The plunger of a hand stamp needs a stem between its head and its knob, to carry blows of 250 N and slide 23.5 mm in a 16 mm bore. Heights count up from the head's top face: the head is a 1.2 mm steel plate with a 14.1 mm hole, and the knob's M15 × 1 socket has its floor at 90.8. An 11 mm return spring works inside the stem and stands on a fixed 4 mm pin that enters from behind at 13.3 with the plunger up. A lock tongue, 3.6 mm wide and 1.2 mm thick, enters 9 mm below that pin, and swings 18° about it to the left to hold the plunger 17 mm down. Yearly need: 60,000.

The spring inside calls for a tube: S235 steel, 15.9 mm outside and 12 mm inside, turned, threaded, milled and chromed. The steel is ductile enough to flare.

A 14 mm spigot passes through the head's plate and is flared below it, while the shoulder above takes the blow. The weakest section is the 13.5 mm relief by the thread: 250 N over 30 mm² is 8 MPa.

The back wall has a slot 4.4 mm wide for the pin and the tongue. Its ends are centred at 4.3 and 37.8 mm, so the pin has 1.2 mm to spare at full stroke and never becomes the stop. A side notch 3 mm high, centred at 21.9 mm, receives the tongue when the plunger is 17 mm down. The tilted tongue needs about 2.3 mm of that height. Round slot ends suit an end mill.

The model, in FreeCAD:

```python
"""Stem. z = 0 is the shoulder that stands on the head."""

import FreeCAD as App
import Part
from FreeCAD import Vector

PIN_Z = 69
LOCK_ARM = 9
LOCK_DEPTH = 17
STROKE, STEM_D, STEM_BORE, STEM_TOP, SLOT_W = 23.5, 15.9, 12, 146.5, 4.4
SPIGOT_D, THREAD_D, PILOT_D, PILOT_L, THREAD_END, NECK_L = 14, 15, 13.5, 4.5, 18, 20
PLATE_T = 1.2
SHAFT_Z = 35
ROOF = 19.5
HEAD_TOP = SHAFT_Z + ROOF + PLATE_T

STEM_L = STEM_TOP - HEAD_TOP
SLOT = (PIN_Z - LOCK_ARM - HEAD_TOP, PIN_Z + STROKE + 1 - HEAD_TOP)  # centres of its ends
NOTCH = (-3.4, SLOT[0] + LOCK_DEPTH + 0.6, 3)  # x, z and width of the lock's notch
flared = True

r, bore, spigot = STEM_D / 2, STEM_BORE / 2, SPIGOT_D / 2
end = [(spigot, -PLATE_T), (spigot + 0.6, -PLATE_T), (spigot + 0.6, -PLATE_T - 0.6), (bore, -PLATE_T - 0.6)] if flared else [(spigot, -PLATE_T - 1), (bore, -PLATE_T - 1)]


def round_slot(a, b, width):
    """Round-ended slot between the end centres a and b, through the +y wall."""
    along = (b - a).normalize() * (width / 2)
    side = along.cross(Vector(0, 1, 0))
    outline = Part.Wire([
        Part.LineSegment(a + side, b + side).toShape(),
        Part.Arc(b + side, b + along, b - side).toShape(),
        Part.LineSegment(b - side, a - side).toShape(),
        Part.Arc(a - side, a - along, a + side).toShape(),
    ])
    return Part.Face(outline).extrude(Vector(0, STEM_D, 0))


profile = [
    (bore, STEM_L), (PILOT_D / 2, STEM_L), (PILOT_D / 2, STEM_L - PILOT_L), (THREAD_D / 2, STEM_L - PILOT_L - 0.7),
    (THREAD_D / 2, STEM_L - THREAD_END), (PILOT_D / 2, STEM_L - THREAD_END), (PILOT_D / 2, STEM_L - NECK_L),
    (r, STEM_L - NECK_L), (r, 0), (spigot, 0), *end,
]
points = [Vector(x, 0, z) for x, z in profile]
stem = Part.Face(Part.makePolygon(points + points[:1])).revolve(Vector(0, 0, 0), Vector(0, 0, 1), 360)

slot = round_slot(Vector(0, 0, SLOT[0]), Vector(0, 0, SLOT[1]), SLOT_W)
notch = round_slot(Vector(NOTCH[0], 0, NOTCH[1]), Vector(0, 0, NOTCH[1]), NOTCH[2])

result = stem.cut(slot).cut(notch).removeSplitter()
Part.show(result)
```
